- Closes the front of an automated vehicle and carries its signal fittings. 60 a year, indoors, exposed to knocks.
- Datum: vehicle centre line and floor; sizes are x, z in mm.
- Frame posts behind it: x ±480 to ±560, top at 590. The frame's lower edge is at 130. A deck box starts at 603.
- Post threads: M6 at ±502, z 144, 210, 278; M6 for bumper hinges at ±537, z 144.5, 192.5, 240.5; M5 at −536, z 356, 458, 560.
- Eye bolts M5 into the frame: ±204, 197.
- Lamp housing, screwed from the front: M5 at ±120, z 323 and 393; cable at 25, 374.
- Two data units, screwed from behind: M5 at ±45, z 444 and 514; a cable at the middle of each.
- Earthing strap: M5 into the frame at 0, 170, and M5 held by the panel at 0, 298.

The panel is a large flat face that must not drum or dent, with holes that all lie in one plane. I cut it from 2 mm DC01 by laser, fold three edges and powder coat it.

The returns at the top and both sides are 75 mm deep. They stiffen the face and hide the posts. At 1,130 mm wide the side returns clear the posts by 3 mm; the top, at 600 mm, clears the box above by 3 mm and the posts by 8 mm. The lower edge, at 125 mm, covers the frame and stays unfolded.

Two millimetres is too thin for an M5 thread. The lamp housing and the strap's upper screw therefore get five 6.4 mm holes for clinch nuts. Screws into the frame pass through clearance holes, and cables through 14 mm holes that take grommets.

The model, in build123d:

```python
"""Front panel."""

from functools import cache
from build123d import *

BODY_W = 1130
BODY_TOP = 600
SIDE = BODY_W / 2
PANEL_T, PANEL_BOTTOM, PANEL_RETURN = 2, 125, 75
EDGE_SCREW_X, EDGE_SCREW_Z = -536, (356, 458, 560)
CORNER_SCREW_X, CORNER_SCREW_Z = 502, (144, 210, 278)
LAMP_Z = 358
LAMP_BOX_SCREWS = [(sx * 120, sz * 35) for sx in (-1, 1) for sz in (-1, 1)]
RADIO_Z = 444
HEAD_Z = 514
FITTING_SCREW_X = 45
LAMP_LEAD, LEAD_HOLE = (25, 16), 14
STRAP_SCREW_Z = (170, 298)
EYE_X, EYE_Z = 204, 197
PANEL_HOLE = 22.5  # IEC 60947-5-1 panel devices
KEY_SWITCH_AT, PENDANT_AT = (-240, 480), (240, 480)  # on the rear panel
BUMPER_Z = 95
BUMPER_H = 195
BUMPER_MID = BUMPER_Z + BUMPER_H / 2
HINGE_X = 567
HINGE_SCREW_DX = 30
HINGE_SCREW_DZ = (-48, 0, 48)
CLEAR = {3: 3.4, 4: 4.5, 5: 5.5, 6: 6.6, 8: 9, 10: 11, 12: 13.5}  # ISO 273 clearance holes
CLINCH_HOLE = {3: 4.2, 4: 5.4, 5: 6.4}
X, Y, Z = Vector(1, 0, 0), Vector(0, 1, 0), Vector(0, 0, 1)
SIDES = (-1, 1)


def block(xs, ys, zs, mode=Mode.ADD):
    """A box between limits."""
    with Locations((sum(xs) / 2, sum(ys) / 2, sum(zs) / 2)):
        Box(abs(xs[1] - xs[0]), abs(ys[1] - ys[0]), abs(zs[1] - zs[0]), mode=mode)


def across(size):
    return -size / 2, size / 2


def boss(d, span, at=((0, 0),), axis="z", mode=Mode.ADD):
    """Cylinders along an axis over a span; at holds the two other coordinates, in the order x, y, z."""
    mid = sum(span) / 2
    points = [{"x": (mid, u, v), "y": (u, mid, v), "z": (u, v, mid)}[axis] for u, v in at]
    with Locations(*points):
        Cylinder(d / 2, abs(span[1] - span[0]), rotation={"x": (0, 90, 0), "y": (90, 0, 0), "z": (0, 0, 0)}[axis], mode=mode)


def holes(d, span, at=((0, 0),), axis="z"):
    boss(d, span, at, axis, Mode.SUBTRACT)


def outline(points, radius=0, plane=Plane.XY):
    """A closed sketch; a third number on a point is that corner's radius."""
    with BuildSketch(plane) as sketch:
        with BuildLine():
            Polyline(*[p[:2] for p in points], close=True)
        make_face()
        for p in points:
            if r := p[2] if len(p) > 2 else radius:
                fillet(sketch.vertices().sort_by_distance((p[0], p[1], 0))[0], r)
    return sketch.sketch


def flange(start, out, up, width, reach, t, r=None, wider=0):
    """A 90 degree fold from the middle of a sheet's edge, on its hollow side: the sheet runs on along out and turns toward up, to reach beyond that side."""
    r = r or t
    plane = Plane(start, x_dir=out, z_dir=out.cross(up))
    with BuildSketch(plane) as bend:
        with Locations((0, r)):
            Circle(r + t)
            Circle(r, mode=Mode.SUBTRACT)
            Rectangle(r + t, r + t, align=(Align.MIN, Align.MAX), mode=Mode.INTERSECT)
    extrude(bend.sketch, width / 2, both=True)
    if reach > r:
        extrude(outline([(r, r), (r + t, r), (r + t, reach), (r, reach)], plane=plane), width / 2 + wider, both=True)


def corner_screws(side):
    return [(side * CORNER_SCREW_X, z) for z in CORNER_SCREW_Z]


def hinge_screws(side):
    return [(side * (HINGE_X - HINGE_SCREW_DX), BUMPER_MID + dz) for dz in HINGE_SCREW_DZ]


def end_panel(front):
    """Face on y = 0, with returns at the top and both sides."""
    with BuildPart() as p:
        t, bend = PANEL_T, 2 * PANEL_T
        high = BODY_TOP - bend - PANEL_BOTTOM
        block(across(BODY_W - 2 * bend), (0, t), (PANEL_BOTTOM, BODY_TOP - bend))
        flange((0, t, BODY_TOP - bend), Z, Y, BODY_W - 2 * bend, PANEL_RETURN - t, t, wider=t - 0.3)
        for s in SIDES:
            flange((s * (SIDE - bend), t, PANEL_BOTTOM + high / 2), s * X, Y, high, PANEL_RETURN - t, t)
            holes(CLEAR[6], (0, t), corner_screws(s) + hinge_screws(s), "y")
        holes(CLEAR[5], (0, t), [(EDGE_SCREW_X, z) for z in EDGE_SCREW_Z] + [(-EYE_X, EYE_Z), (EYE_X, EYE_Z)], "y")
        holes(CLINCH_HOLE[5], (0, t), [(x, LAMP_Z + z) for x, z in LAMP_BOX_SCREWS], "y")
        holes(LEAD_HOLE, (0, t), [(LAMP_LEAD[0], LAMP_Z + LAMP_LEAD[1])], "y")
        if front:
            holes(CLEAR[5], (0, t), [(s * FITTING_SCREW_X, z) for s in SIDES for z in (RADIO_Z, HEAD_Z)] + [(0, STRAP_SCREW_Z[0])], "y")
            holes(CLINCH_HOLE[5], (0, t), [(0, STRAP_SCREW_Z[1])], "y")
            holes(LEAD_HOLE, (0, t), [(0, RADIO_Z), (0, HEAD_Z)], "y")
        else:
            holes(PANEL_HOLE, (0, t), [KEY_SWITCH_AT, PENDANT_AT], "y")
    return p.part


@cache
def make_front_panel():
    return end_panel(True)


result = make_front_panel()
```
